- One of two walls that carry a roll former's shafts; 40 a year.
- Datum: y from the bed's front end, z from the bed's top.
- It stands over an 8 mm beam web. Room: y = 462 to 5,800.
- Shafts: y = 605 (lower), 905 (upper), then sixteen pairs from 1,185 at 285.75 pitch; z = 162 and 286. Their blocks, 116 high, drop in from above. Block grooves: 17.2 wide, 103.8 between floors. End play at the inner face: 0.12.
- Cap bars on top from y = 905 on: M12, 150 apart.
- Tie rods, M27 x 1.5: seventeen at z = 330, two at y = 5,685 ± 60, z = 195, with a 16 mm guide screw between.
- Midway between stations: M24 chain idlers, adjustable 50 to 72 from z = 162, above it before y = 3,471, below it after.
- M10 screws for nine guard pillars and two jack bars; M4 for a stop box.
- Loads: 5 kN a roll pair; 3,000 kg hung from four shackles, two a wall.

Eighteen shaft positions must line up with those in the opposite wall. One 20 mm plate of S235 holds them all. A laser cuts it, it is welded to the beam, and only then are slots and sliding faces milled, in one set-up with the other wall, so weld distortion is cut away.

The slots are 104 mm wide, 0.2 more than the blocks need, and open at the top. Reliefs of 12 mm in their lower corners let the blocks sit down flat. Beside each slot the plate is milled to 16.7 mm. In a 17.2 groove that leaves 0.12 at the inner face, which takes the thrust, and 0.38 at the outer, which stays clear.

Idler slots of 25 x 47 mm give the M24 bolts their 22 mm of travel. The cap bars' threads go 30 mm down into the full 20 mm between the milled faces.

Shackle holes of 18 mm lie 30 mm below the top edge. If two of the four carried everything, 14.7 kN on 2 x 20 x 21 mm would be 18 MPa.

The model, in build123d:

```python
"""Left wall."""

from build123d import *

BED_TOP = 710
EDGE_BREAK = 0.5  # chamfer on the plates' edges that a hand meets
SLING_D = 18
STATIONS, PITCH, LAST_Y = 16, 285.75, 1185
STATION_Y = {n: LAST_Y + (STATIONS - n) * PITCH for n in range(1, STATIONS + 1)}
GAP_Y = {n: STATION_Y[n] - PITCH / 2 for n in range(1, STATIONS)}  # midway after station n
LOWER_Z, CENTRES = 872, 124
UPPER_Z = LOWER_Z + CENTRES
SUPPORT_Y = 605
PRESSER_Y = 905
WALL_T, WALL_TOP, WALL_Y = 20, 1062, (470, 5780)
SLOT_W = 104
SLOT_RELIEF = 12
SLIDE_GROOVE, SLIDE_EDGE, SLIDE_CORNER = 17.2, 2, 6  # the blocks' grooves run on lands beside the slots, milled after welding
LAND_PLAY = (0.12, 0.38)  # of a block's groove at the inner and the outer land; twice the first is the shaft's end float
BLOCK_W = 120
BLOCK_H = 116
CAP_PITCH = 150
CAP_BOLT = 12
TIE_THREAD = 16
TIE_Z = 1040
TIE_HEAD = (27, 1.5)
CAP_HOLE, CAP_BOLT_Y = 30, [y + s * CAP_PITCH / 2 for y in (PRESSER_Y, *STATION_Y.values()) for s in (1, -1)]
ENCODER_GAP = 15
TIE_Y = (500, 715, 1010, *(y for n, y in GAP_Y.items() if n != ENCODER_GAP))
LIFT_Y, LIFT_Z = (GAP_Y[13] - 40, GAP_Y[5] + 40), WALL_TOP - 30  # the whole machine hangs on four 2 t shackles over the walls' top edges
JACK_BOLT = 10
JACK_BOLTS = 150
JACK_Z = {SUPPORT_Y: 975, PRESSER_Y: 888}
GUIDE_Y = 5685
GUIDE_Z = 905
GUIDE_BARS = 120
GUIDE_SCREW_D = 16
STOP_BOX_AT = (5722, 1010)
STOP_BOX_THREAD = (4, 14)
ENCODER_Y = GAP_Y[ENCODER_GAP]
STUB_Z = 1003
STUB_PIN_SEAT = 4.98
STUB_PIN_OFF = 13
DRIVE_STATION = 8
IDLER_SLOT = 25
TAKE_UP = (50, 72)
SLACK_SIDE = {n: 1 if n >= DRIVE_STATION else -1 for n in GAP_Y}  # the upper run is slack after the drive station, the lower one before it
PILLAR_OFF = 45  # toward the tight run, clear of the idlers
CHAIN_PILLARS = [(GAP_Y[n], LOWER_Z - SLACK_SIDE[n] * PILLAR_OFF) for n in (1, 4, 6, 7, 8, 9, 11, 12, 15)]
GEAR_PILLARS = [(GAP_Y[n], z) for n in (1, 2) for z in (LOWER_Z - PILLAR_OFF, UPPER_Z)]
STOP_BOX_JOG = 50
STOP_BOX_HOLES = ((24, 27 + STOP_BOX_JOG), (-24, -27))
RIGHT = (1, 0, 0)
UP = (0, 0, 1)
DOWN = (0, 0, -1)
LOW = (Align.CENTER, Align.CENTER, Align.MIN)
CUT = Mode.SUBTRACT
SIDES = (1, -1)


def facing(at, way=UP, x=None):
    """A place whose z axis points along way."""
    return Plane(origin=at, z_dir=way, x_dir=x or (DOWN if way[0] else RIGHT)).location


def slab(x, y, z, mode=Mode.ADD):
    """A block; each size is a pair of limits, or a width about zero."""
    spans = [sorted(v) if isinstance(v, tuple) else (-v / 2, v / 2) for v in (x, y, z)]
    with Locations(tuple(a for a, b in spans)):
        Box(*(b - a for a, b in spans), align=Align.MIN, mode=mode)


def boss(d, length, *points, way=UP, mode=Mode.ADD):
    with Locations(*[facing(p, way) for p in points or [(0, 0, 0)]]):
        Cylinder(d / 2, length, align=LOW, mode=mode)


def drill(d, depth, *points, way=UP):
    boss(d, depth, *points, way=way, mode=CUT)


def outline(points, plane=Plane.XY):
    """A closed sketch; a third number rounds that corner."""
    with BuildSketch(plane) as sketch:
        with BuildLine():
            Polyline(*[p[:2] for p in points], close=True)
        make_face()
        for u, v, radius in (p for p in points if len(p) == 3):
            fillet(sketch.vertices().sort_by_distance((u, v, 0))[0], radius)
    return sketch.sketch


def prism(points, plane, length, mode=Mode.ADD):
    extrude(outline(points, plane), length, dir=plane.z_dir, mode=mode)


def tie_places():
    return [(y, TIE_Z) for y in TIE_Y] + [(GUIDE_Y + s * GUIDE_BARS / 2, GUIDE_Z) for s in SIDES]


def block_slots():
    """The middle of each slot's floor."""
    return [(y, LOWER_Z - BLOCK_H / 2) for y in (SUPPORT_Y, PRESSER_Y, *STATION_Y.values())]


def idler_slots():
    return [(y, LOWER_Z + SLACK_SIDE[n] * sum(TAKE_UP) / 2) for n, y in GAP_Y.items()]


def slide_land(y, z):
    """The outline of the milled land round the slot whose floor lies there."""
    half, foot, top = BLOCK_W / 2 + SLIDE_EDGE, z - BED_TOP - SLIDE_CORNER, WALL_TOP - BED_TOP + WALL_T
    return [(y - half, foot, SLIDE_CORNER), (y + half, foot, SLIDE_CORNER), (y + half, top), (y - half, top)]


def wall_holes(side):
    """Places by size: tie rods, guide screw, threads for jack bars and pillars, the reliefs in the slots' corners, and shackles."""
    return {**({TIE_THREAD + 0.5: [*tie_places(), (ENCODER_Y, STUB_Z)]} if side > 0 else {TIE_HEAD[0]: tie_places()}),
            GUIDE_SCREW_D + 0.1: [(GUIDE_Y, GUIDE_Z)],
            JACK_BOLT: [(y + s * JACK_BOLTS / 2, z) for y, z in JACK_Z.items() for s in SIDES] + (GEAR_PILLARS if side > 0 else CHAIN_PILLARS),
            SLOT_RELIEF: [(y + s * (SLOT_W / 2 - 3), z + 3) for y, z in block_slots() for s in SIDES],
            SLING_D: [(y, LIFT_Z) for y in LIFT_Y]}


def land_face(side, face):
    """The x of the lands on a wall's face toward +x or -x."""
    return face * (SLIDE_GROOVE / 2 - LAND_PLAY[face == side])


def stop_box_screws():
    return [(STOP_BOX_AT[0] - v, STOP_BOX_AT[1] - u) for u, v in STOP_BOX_HOLES]


side = -1

top, slots = WALL_TOP - BED_TOP, block_slots()
with BuildPart() as wall:
    slab(WALL_T, WALL_Y, (0, top))
    chamfer(wall.edges().filter_by(Plane.YZ).filter_by_position(Axis.Z, 1, top), EDGE_BREAK)
    with BuildSketch(Plane.YZ):
        with Locations(*[(y, z - BED_TOP) for y, z in slots]):
            Rectangle(SLOT_W, top, align=(Align.CENTER, Align.MIN))
        for d, places in wall_holes(side).items():
            with Locations(*[(y, z - BED_TOP) for y, z in places]):
                Circle(d / 2)
        if side < 0:
            with Locations(*[(y, z - BED_TOP) for y, z in idler_slots()]):
                SlotCenterToCenter(TAKE_UP[1] - TAKE_UP[0], IDLER_SLOT, rotation=90)
    extrude(amount=WALL_T / 2, both=True, mode=CUT)
    with BuildPart(mode=Mode.PRIVATE) as land:
        prism(slide_land(0, slots[0][1]), Plane.YZ, WALL_T)
    with Locations(*[(x, y, 0) for y, _ in slots for x in (land_face(side, 1), land_face(side, -1) - WALL_T)]):
        add(land.part, mode=CUT)
    drill(CAP_BOLT, CAP_HOLE, *[(0, y, top) for y in CAP_BOLT_Y], way=DOWN)
    if side > 0:
        drill(STUB_PIN_SEAT, WALL_T, (-WALL_T / 2, ENCODER_Y, STUB_Z - STUB_PIN_OFF - BED_TOP), way=RIGHT)
    else:
        drill(*STOP_BOX_THREAD, *[(-WALL_T / 2, y, z - BED_TOP) for y, z in stop_box_screws()], way=RIGHT)

result = wall.part
```
